Between the 230 V primary and the 66 V secondary of a furnace transformer, a layer is needed that keeps mains voltage out of the heater circuit. The primary inside it measures 132.2 x 218 mm with 24 mm corner radii and is 125 mm high; the secondary, also 125 mm high and 19 mm thick, is wound directly on the layer, and both are centred in a core window 135 mm high whose outer limb stands 90 mm from the coil's axis, which leaves 4.9 mm for the layer. The coil may reach 130 °C before a thermal switch opens, and the yearly need is 20.

Voltage can cross between the windings in two ways, through the layer or over its ends, and the second decides the height. I make the layer 134 mm high, so it stands 4.5 mm past both windings at each end. A surface path then runs 4.5 mm up, 2 mm across and 4.5 mm down, 11 mm in all, where the coil stands out of the core. Inside the window the steel lies only 0.5 mm from the layer's ends and can bridge the 2 mm, so 9 mm is left there, counting only the layer's own surface. Cut level with the windings, the layer would leave only its own 2 mm. At the window's full 135 mm both paths would be 1 mm longer, but the layer would have no play, and a firm edge that stands even slightly proud would hold the yoke off the core and raise the magnetising current. The former on which the primary is wound is 135 mm high and would do the same, so I ask its designer for 134 mm too.

Glass cloth wound over the finished primary follows its rounded corners without a mould or a fitting gap, and it stands the coil's heat. Several turns build up 2 mm, so a flaw in one turn is covered by the next. The outside becomes 136.2 x 222 mm, and 2.9 mm stays free between the secondary and the outer limb. The cloth is impregnated together with the coil, which bonds it to both windings and leaves it firm.

CAD program (build123d, mm):

```python
"""Side barrier."""

from build123d import *

SIDE_TX = (90, 170, 140)
FORMER_T = 2
BARRIER_T = 2
FORMER_PLAY, FORMER_R, COIL_MARGIN, COIL_CLEAR = 0.2, 3, 5, 1
COIL_PLAY = 0.5  # at each end, so that no firm edge holds the yoke off the core
CUT = Mode.SUBTRACT
COIL_LAYERS = ("former", "primary", "barrier", "secondary")


def coil_layer(tongue, layer):
    """From and to, out from the former's bore."""
    build, k = tongue // 4 - FORMER_T - COIL_CLEAR, COIL_LAYERS.index(layer)
    builds = (FORMER_T, build, BARRIER_T, build)
    return sum(builds[:k]), sum(builds[:k + 1])


def coil(tongue, stack, _, layer):
    inner, outer = coil_layer(tongue, layer)
    with BuildPart() as part:
        with BuildSketch():
            for out, mode in ((outer, Mode.ADD), (inner, CUT)):
                RectangleRounded(tongue + FORMER_PLAY + 2 * out, stack + 2 * (FORMER_R + out), FORMER_R + out, mode=mode)
        extrude(amount=0.75 * tongue - (COIL_MARGIN if layer in ("primary", "secondary") else COIL_PLAY), both=True)
    return part.part


result = coil(*SIDE_TX, 'barrier')
```
